- First link of a mask robot's arm: it carries the elbow and encloses its belt.
- Datum: shoulder axis and top of the shoulder hub. The hub has a 62 mm pilot and six M4 threads on a 69 mm circle.
- Elbow axis: 204 mm away. Its post has a 46 mm foot, 5 mm up, and four M4 threads on a 36 mm circle.
- The belt runs from 12 to 29 mm up, round a fixed shoulder pulley with an 81 mm flange. Its idler sits 14.5 mm up, on an M4 screw 56 mm toward the elbow and 18.5 mm aside.
- Drive bridge: 28 × 102 mm across the shoulder, M4 holes at 14 × 94 mm, underside at 30 mm on 0.5 mm shims, screw heads to 36.2 mm. It brings 34 N m.
- Above a 4 mm lid, the next link passes 43 mm up.
- Hose and wires are held inside the belt, on the side away from the idler. A hose union sits 6 mm up, on an M2 screw 96 mm toward the elbow and 16.5 mm aside. A tie mount of 16 × 8 mm sits 8 mm up, on an M3 screw 132 mm toward the elbow and 14 mm aside.
- Valve exhaust inside must leave downward.
- Wiped with isopropanol.
- 200 a year.

Belt, idler and drive bridge all need true seats inside a closed, wipeable shell. The link is therefore milled from solid 6061 as an open tray, then polished and plated. It tapers from 114 mm wide at the shoulder to 80 mm at the elbow, with 4 mm walls.

The 6 mm floor adds up at the elbow: a 1 mm recess centres the post's foot, 2.5 mm is clamped, and 2.5 mm sinks the screw heads so that a cloth passes over them.

Two ledges at 29.5 mm take the bridge on its shims. With screws 94 mm apart across the link, each ledge gets 34/0.094 = 360 N. The ledges start 43 mm from the axis, 2.5 mm clear of the pulley's flange.

The walls are 37 mm high. That clears the bridge's screw heads by 0.8 mm, and with the lid on leaves 2 mm under the next link.

A 6 mm hole in the floor lets the exhaust out.

The model, in build123d:

```python
"""Lower link."""

import math
from dataclasses import dataclass
from build123d import *

SEAM_TURN = -39
BASE_T = 16
SPINE_W = 106
SPINE_Y = -104
BLOCK_H = 16
BLOCK_Z = (62, 152)
PLATE_T = 12
PLATE_Y = SPINE_Y + BLOCK_H
PLATE_FACE = PLATE_Y + PLATE_T
EAR_T = 8
DECK_Z = 108
CUTTER_CORNER = 4.2  # inside corners that an 8 mm end mill leaves
DRUM_TOP = 246
DRUM_CIRCLE = 90
SHIM_T = 0.5
DRUM_WINDOWS = (120, 240)
FOOT_Z = DRUM_TOP + EAR_T
FOOT_FLANGE = 10
BEARINGS = {"686": (6, 13, 5), "708": (8, 22, 7), "3900": (10, 22, 10), "71803": (17, 26, 5), "71809": (45, 58, 7)}
LINK, LINK_WALL, LINK_GAP = 204, 4, 2
LOWER_R, LOWER_Z, LOWER_H, LOWER_LID = (57, 40), 685, 37, 4
UPPER_Z = LOWER_Z + LOWER_H + LOWER_LID + LINK_GAP
EDGE = 0.5
LOWER_FLOOR = 6
LID_INSET = 4.5
LID_BOSS_R = 3.5
BREATHER_X, BREATHER_D, ELBOW_CIRCLE = -70, 6, 36
HUB_PILOT = 62
HUB_CIRCLE = 69
ARM_TEETH_W = 17
LOWER_BELT_Z, UPPER_BELT_Z = 697, 739
LOWER_IDLER, UPPER_IDLERS, ECCENTRIC, IDLER_BOSS = (-58, 18.5), [(-162, 12), (-64, -12)], 2, 13.6
IDLER_RING, ECCENTRIC_Z = (13, 1), (-0.8, 15.5)  # a ring on the eccentric's end lifts the idler off its boss
IDLER_RISE = (ARM_TEETH_W - BEARINGS["3900"][2]) / 2
BRIDGE_Z = 715
BRIDGE_T = 4
BRIDGE_W = 28
BRIDGE_L = 102
LEDGE_Y = 43
BRIDGE_HOLES = (14, 94)
LEDGE_H = BRIDGE_Z - SHIM_T - LOWER_Z
POST_SEAT = 1
ELBOW_FOOT_D = 46
MOUNT_L = 16
MOUNT_W = 8
MOUNT_FOOT = 2
DRUM_FLAT = 46
DRUM_MOUNT_Y = 12
DRUM_MOUNT_Z = 226
LOWER_MOUNTS, UPPER_MOUNTS, MOUNT_BOSS_H = [(-132, -14)], [(-162, -16), (-136, -16)], 8
UNION = (18, 10, 6)
UNION_AT = (-96, -19)
BODY = Rot(0, 0, SEAM_TURN)
DOWN = Rot(180, 0, 0)
TO_X = Rot(0, 90, 0)
TO_Y = Rot(-90, 0, 0)
FROM_X = Rot(0, -90, 0)
AT_CAGE = BODY * Pos(0, 0, BASE_T)
AT_DECK = BODY * Pos(0, 0, DECK_Z)
AT_FOOT = BODY * Pos(0, 0, FOOT_Z)
ELBOW = Pos(-LINK, 0, 0)
AT_LOWER, AT_LOWER_LID = Pos(0, 0, LOWER_Z), Pos(0, 0, LOWER_Z + LOWER_H)
AT_UPPER = Pos(0, 0, UPPER_Z)
AT_BRIDGE = Pos(0, 0, BRIDGE_Z)
ELBOW_POST_Z = LOWER_Z + LOWER_FLOOR - POST_SEAT
AT_ELBOW_POST = ELBOW * Pos(0, 0, ELBOW_POST_Z)
AT_ROLLERS = [Pos(*LOWER_IDLER, LOWER_BELT_Z), *(Pos(*at, UPPER_BELT_Z) for at in UPPER_IDLERS)]
AT_IDLERS = [at * Pos(0, 0, IDLER_RISE) for at in AT_ROLLERS]
SIDES = (-1, 1)
AT_UNION = AT_LOWER * Pos(*UNION_AT, LOWER_FLOOR)
BASE_MOUNTS = [AT_CAGE * Pos(x, y) * Rot(0, 0, turn) for x, y, turn in ((-55, -14, 5), (-12, -12, 18), (62, 33, 20), (-50, -36, 5), (20, -25, 40), (70, 25, 8))]
SPINE_MOUNTS = [BODY * Pos(-SPINE_W / 2, SPINE_Y, z) * FROM_X for z in (42, 130, 240, 350)]
DECK_MOUNTS = [AT_DECK * Rot(0, 0, a) * Pos(r, 0) * Rot(0, 0, 90) * DOWN for a, r in ((95, 58), (99, 46), (152, 50), (202, 54))]
PLATE_MOUNTS = [BODY * Pos(-20, PLATE_FACE, BLOCK_Z[1]) * TO_Y * Rot(0, 0, 180)]
DRUM_MOUNTS = [BODY * Rot(0, 0, DRUM_WINDOWS[0]) * Pos(DRUM_FLAT, DRUM_MOUNT_Y, DRUM_MOUNT_Z) * TO_X]
FOOT_MOUNTS = [AT_FOOT * Rot(0, 0, 65) * Pos(DRUM_CIRCLE / 2, 0, FOOT_FLANGE) * Rot(0, 0, -95)]
LINK_MOUNTS = [*(AT_LOWER * Pos(x, y, MOUNT_BOSS_H) * Rot(0, 0, 180) for x, y in LOWER_MOUNTS), *(AT_UPPER * Pos(x, y, MOUNT_BOSS_H) for x, y in UPPER_MOUNTS)]
AT_MOUNTS = BASE_MOUNTS + SPINE_MOUNTS + DECK_MOUNTS + PLATE_MOUNTS + DRUM_MOUNTS + FOOT_MOUNTS + LINK_MOUNTS
PITCH = {2: 0.4, 2.5: 0.45, 3: 0.5, 4: 0.7, 5: 0.8, 8: 1.25}
CLEAR = {2: 2.4, 2.5: 2.9, 3: 3.4, 4: 4.5, 5: 5.5, 8: 9}
COUNTERBORE = {2: 4.3, 2.5: 5, 3: 6, 4: 8, 5: 9.5, 8: 15}
CAP, BUTTON, SUNK, GRUB = "ISO4762", "ISO7380", "ISO10642", "ISO4026"


@dataclass
class Screws:
    """Like screws of one joint. Each place lies under a head, with the shank along its -z; grip is the length that passes before the thread."""

    name: str
    standard: str
    d: float
    length: float
    grip: float
    places: list


def seated(name, standard, d, length, grip, seats):
    """Screws placed by the points at which they enter the tapped piece."""
    return Screws(name, standard, d, length, grip, [seat * Pos(0, 0, grip) for seat in seats])


def ring(at, circle, count, start=0):
    return [at * Rot(0, 0, start + 360 * k / count) * Pos(circle / 2, 0, 0) for k in range(count)]


def spots(at, points, z=0):
    return [at * Pos(x, y, z) for x, y in points]


def both(*points):
    return [(s * x, y) for x, y in points for s in SIDES]


def corners(width, depth):
    return both((width / 2, -depth / 2), (width / 2, depth / 2))


def lid_spots(radii, along, shoulder_end):
    """Lid screws just inside a link's outline: pairs along its sides, and one at each end that has room."""
    sides = [(-x, s * (radii[0] + (radii[1] - radii[0]) * x / LINK - LID_INSET)) for x in along for s in SIDES]
    return [*sides, (LID_INSET - LINK - radii[1], 0), *[(radii[0] - LID_INSET, 0)] * shoulder_end]


def mounts(*sets):
    """Which of all tie mounts these are."""
    first = next(k for k, at in enumerate(AT_MOUNTS) if at is sets[0][0])
    return slice(first, first + sum(map(len, sets)))


LOWER_LID_SPOTS = lid_spots(LOWER_R, (45, 150), True)
HUB_SCREWS = Screws("Shoulder hub screw", CAP, 4, 16, LOWER_FLOOR, ring(AT_LOWER * Pos(0, 0, LOWER_FLOOR), HUB_CIRCLE, 6))
BRIDGE_SCREWS = Screws("Bridge screw", BUTTON, 4, 12, BRIDGE_T + SHIM_T, spots(AT_BRIDGE, corners(*BRIDGE_HOLES), BRIDGE_T))
ELBOW_POST_SCREWS = seated("Elbow post screw", BUTTON, 4, 8, 2.5, ring(AT_ELBOW_POST * DOWN, ELBOW_CIRCLE, 4))
IDLER_SCREWS = seated("Idler screw", CAP, 4, 25, ECCENTRIC_Z[1] + IDLER_RING[1], [at * Pos(ECCENTRIC, 0, -IDLER_RING[1]) for at in AT_IDLERS])
UNION_SCREWS = seated("Hose union screw", CAP, 2, 6, 3, [AT_UNION * Pos(0, UNION[1] / 4)])
LOWER_LID_SCREWS = Screws("Lower lid screw", SUNK, 2.5, 10, LOWER_LID, spots(AT_LOWER_LID, LOWER_LID_SPOTS, LOWER_LID))
MOUNT_SCREWS = Screws("Tie mount screw", BUTTON, 3, 6, MOUNT_FOOT, [at * Pos(0, 0, MOUNT_FOOT) for at in AT_MOUNTS])
ON, UNDER, CUT = (Align.CENTER, Align.CENTER, Align.MIN), (Align.CENTER, Align.CENTER, Align.MAX), Mode.SUBTRACT


def seen_from(at, places):
    return [at.inverse() * p for p in places]


def drill(screws, at, sink=0, part=slice(None)):
    """Clearance holes in the piece that stands at `at`: countersunk for sunk heads, counterbored by `sink`."""
    with Locations(*seen_from(at, screws.places[part])):
        Cylinder(CLEAR[screws.d] / 2, screws.length, align=UNDER, mode=CUT)
        if screws.standard == SUNK:
            Cone(screws.d / 2, 1.12 * screws.d, 0.62 * screws.d, align=UNDER, mode=CUT)
        if sink:
            Cylinder(COUNTERBORE[screws.d] / 2, sink, align=ON, mode=CUT)


def tap(screws, at, through=0, part=slice(None)):
    """Tapped holes: right through a wall of `through`, or blind, with two pitches of thread and two of core hole past the tip."""
    pitch = PITCH[screws.d]
    with Locations(*seen_from(at, screws.places[part])):
        Cylinder(screws.d / 2, screws.grip + through if through else screws.length + 2 * pitch, align=UNDER, mode=CUT)
        if not through:
            Cylinder((screws.d - pitch) / 2, screws.length + 4 * pitch, align=UNDER, mode=CUT)
        if screws.standard == GRUB:
            Cylinder(screws.d / 2, 5, align=ON, mode=CUT)


def bore(d, z0, z1, at=(0, 0)):
    with Locations((*at, z0)):
        Cylinder(d / 2, z1 - z0, align=ON, mode=CUT)


def oblong(x, y, r=0, mode=Mode.ADD):
    with Locations((sum(x) / 2, sum(y) / 2)):
        size = abs(x[1] - x[0]), abs(y[1] - y[0])
        RectangleRounded(*size, r, mode=mode) if r else Rectangle(*size, mode=mode)


def near(vertices, points, reach):
    return [v for v in vertices if any(math.dist((v.X, v.Y), p) < reach for p in points)]


def uprights(edges, points, reach):
    return [e for e in edges.filter_by(Axis.Z) if near([e.center()], points, reach)]


def free_spans(wheels, grow=0):
    """The straight stretches of a band laid anticlockwise round wheels (x, y, r); a negative r is a wheel on its back."""
    wheels, spans = [(Vector(x, y), r + grow) for x, y, r in wheels], []
    for (a, ra), (b, rb) in zip(wheels, wheels[1:] + wheels[:1]):
        out = (b - a).normalized().rotate(Axis.Z, -math.degrees(math.acos((ra - rb) / (b - a).length)))
        spans.append((a + out * ra, b + out * rb))
    return spans


def wrap(wheels, grow=0):
    """The area inside such a band."""
    spans = free_spans(wheels, grow)
    with BuildSketch() as area:
        with BuildLine():
            for (a, b), (c, _) in zip(spans, spans[1:] + spans[:1]):
                Line(a, b)
                TangentArc(b, c, tangent=b - a)
        make_face()
    return area.sketch


def link_outline(radii, inset=0):
    return wrap([(0, 0, radii[0]), (-LINK, 0, radii[1])], -inset)


def link_pocket(radii, lid_screws, floor, ledge=0):
    """The room in a link, less the bosses of its lid screws, and less a ledge from the elbow end to the screw at x = ledge."""
    with BuildSketch(Plane.XY.offset(floor)) as pocket:
        add(link_outline(radii, LINK_WALL))
        with Locations(*lid_screws):
            Circle(LID_BOSS_R, mode=CUT)
        if ledge:
            add(wrap([(ledge, 0, LID_BOSS_R), (-2 * LINK, 0, LID_BOSS_R)]), mode=CUT)
        fillet([v for v in near(pocket.vertices(), lid_screws, LID_BOSS_R + 0.1) if abs(v.Y) > 1], 4.5)
    return pocket.sketch


def mount_bosses(at, places):
    with BuildSketch(*[Plane(place) for place in seen_from(at, places)]) as seats:
        oblong((-MOUNT_W / 2, MOUNT_L - MOUNT_W / 2), (-MOUNT_W / 2, MOUNT_W / 2), 2)
    extrude(seats.sketch, -MOUNT_BOSS_H)


with BuildPart() as p:
    extrude(link_outline(LOWER_R), LOWER_H)
    chamfer(p.edges().group_by(Axis.Z)[0], EDGE)
    extrude(link_pocket(LOWER_R, LOWER_LID_SPOTS, LEDGE_H), LOWER_H, mode=CUT)
    with BuildSketch(Plane.XY.offset(LOWER_FLOOR)):  # leaves two ledges for the drive bridge
        add(link_pocket(LOWER_R, LOWER_LID_SPOTS, 0))
        for s in SIDES:
            oblong((-BRIDGE_W / 2, BRIDGE_W / 2), (s * LEDGE_Y, s * 2 * LEDGE_Y), 2, mode=CUT)
    extrude(amount=LOWER_H, mode=CUT)
    fillet(uprights(p.edges(), corners(BRIDGE_W, BRIDGE_L), 2), CUTTER_CORNER)
    with Locations(LOWER_IDLER):
        Cylinder(IDLER_BOSS / 2, LOWER_BELT_Z + IDLER_RISE - IDLER_RING[1] - LOWER_Z, align=ON)
    mount_bosses(AT_LOWER, LINK_MOUNTS[:1])
    bore(HUB_PILOT, 0, LOWER_FLOOR)
    bore(ELBOW_FOOT_D, LOWER_FLOOR - POST_SEAT, LOWER_FLOOR, (-LINK, 0))
    bore(BREATHER_D, 0, LOWER_FLOOR, (BREATHER_X, 0))
    drill(HUB_SCREWS, AT_LOWER)
    drill(ELBOW_POST_SCREWS, AT_LOWER, sink=2.5)
    tap(BRIDGE_SCREWS, AT_LOWER)
    tap(IDLER_SCREWS, AT_LOWER, part=slice(1))
    tap(LOWER_LID_SCREWS, AT_LOWER)
    tap(UNION_SCREWS, AT_LOWER)
    tap(MOUNT_SCREWS, AT_LOWER, part=mounts(LINK_MOUNTS[:1]))

result = p.part
```
